This part rides on a lift cylinder in a stator winding machine and carries a small wire clamp and cutter. Measure from the middle of the lift plate's top.

- Lift plate: 53 mm wide, 20 mm deep, with M4 threads 20 mm to either side.
- Cutting cylinder: body 45 mm square, front face 25.5 mm behind the datum, 12 mm rod pointing backward, axis 30 mm up, holes for M4 on a 34 mm square.
- Cutter guide: begins 37.5 mm behind, underside 16 mm up. Its M3 screws stand 16.5 mm left and 10.5 mm right, 45.5 and 71.5 mm behind.

The cylinder pushes the cutter against the guide's end with 480 N. The held wire, 115.5 mm behind, can pull with 55 N in any direction. A turning ring of 50 mm radius, centred 72 mm left and 122.5 mm behind, must stay clear.

Quantity: 120 a year.

Cylinder and guide must stay in line while 480 N tries to part them, so one piece carries both. It is milled from 6061-T6 bar, 52 mm wide: a base plate, an upright wall for the cylinder and a shelf behind it for the guide.

The cylinder's underside is only 7.5 mm above the lift plate. The base is therefore 7 mm thick, and its two M4 heads are sunk 4.2 mm, because the cylinder lies over them. This is the weakest place. An upward pull on the wire gives 55 x 115.5 / (36 x 7² / 6) = 22 MPa there, counting only the width between and beside the counterbores.

The wall is 12 mm thick, with a 14 mm hole that clears the piston rod by 1 mm all round. The upper two M4 threads go through it. The lower two are blind, since the shelf lies behind them. The shelf is 16 mm thick, which brings the guide to its height and gives its M3 threads 9 mm of depth.

The part in OpenSCAD (millimetres):

```openscad
// Gripper bracket.

$fn = 96;
eps = 0.01;

// Screw tables: [size, value]
PITCH = [[3, 0.5], [4, 0.7], [5, 0.8], [6, 1], [8, 1.25], [10, 1.5], [12, 1.75], [16, 2]];
CORE = [[3, 2.5], [4, 3.3], [5, 4.2], [6, 5], [8, 6.8], [10, 8.5], [12, 10.2], [16, 14]];
CLEARANCE = [[3, 3.4], [4, 4.5], [5, 5.5], [6, 6.6], [8, 9], [10, 11], [12, 13.5]];
COUNTERBORE = [[3, 6.5], [4, 8], [5, 10], [6, 11], [8, 15], [10, 18], [12, 20]];
DRILL_POINT = 140;
GRIPPER_Z = 138;
LIFT_PLATE_Z = 108;
LIFT_PLATE_SCREWS = [-20, 20];
CUT_CYLINDER = [45, 38, 34, 12];
GRIPPER_WALL = [25.5, 37.5];
GUIDE_ZS = [-14, 6];
GUIDE_SCREWS = [[-16.5, 10.5], [8, 34]];

front = GRIPPER_WALL[0];
back = GRIPPER_WALL[1];
axis = GRIPPER_Z - LIFT_PLATE_Z;
square = CUT_CYLINDER[2] / 2;
shelf = axis + GUIDE_ZS[0];
width = 52;
base = 7;

// Holes start at the origin and go along +z.
module drill(diameter, depth) {
    translate([0, 0, -eps])
        cylinder(d = diameter, h = depth + eps);
}

// Clearance hole for a screw size, through a plate and counterbored.
module clear(size, thickness, sunk) {
    drill(lookup(size, CLEARANCE), thickness + eps);
    drill(lookup(size, COUNTERBORE), sunk);
}

// A hole that ends in the drill's point; depth is that of the full diameter.
module blind_hole(diameter, depth, angle = DRILL_POINT) {
    r = diameter / 2;
    rotate_extrude()
        polygon([[0, -eps], [r, -eps], [r, depth], [0, depth + r / tan(angle / 2)]]);
}

// Blind tapped hole, drilled three pitches deeper.
module tap(size, depth) {
    drill(size, depth);
    blind_hole(lookup(size, CORE), depth + 3 * lookup(size, PITCH));
}

module into_wall(x, z) {
    translate([x, front, z]) rotate([-90, 0, 0]) children();
}

module down(x, y, z) {
    translate([x, y, z]) rotate([180, 0, 0]) children();
}

difference() {
    rotate([90, 0, 90])
        linear_extrude(width, center = true)
            polygon([
                [-10, 0], [back + 42, 0], [back + 42, shelf], [back, shelf],
                [back, axis + 25], [front, axis + 25], [front, base], [-10, base]
            ]);

    into_wall(0, axis) drill(14, back - front + eps);

    for (x = [-square, square]) {
        into_wall(x, axis + square) drill(4, back - front + eps);
        into_wall(x, axis - square) tap(4, 9);
    }

    for (x = LIFT_PLATE_SCREWS)
        down(x, 0, base) clear(4, base, 4.2);

    for (x = GUIDE_SCREWS[0], y = GUIDE_SCREWS[1])
        down(x, back + y, shelf) tap(3, 9);
}
```
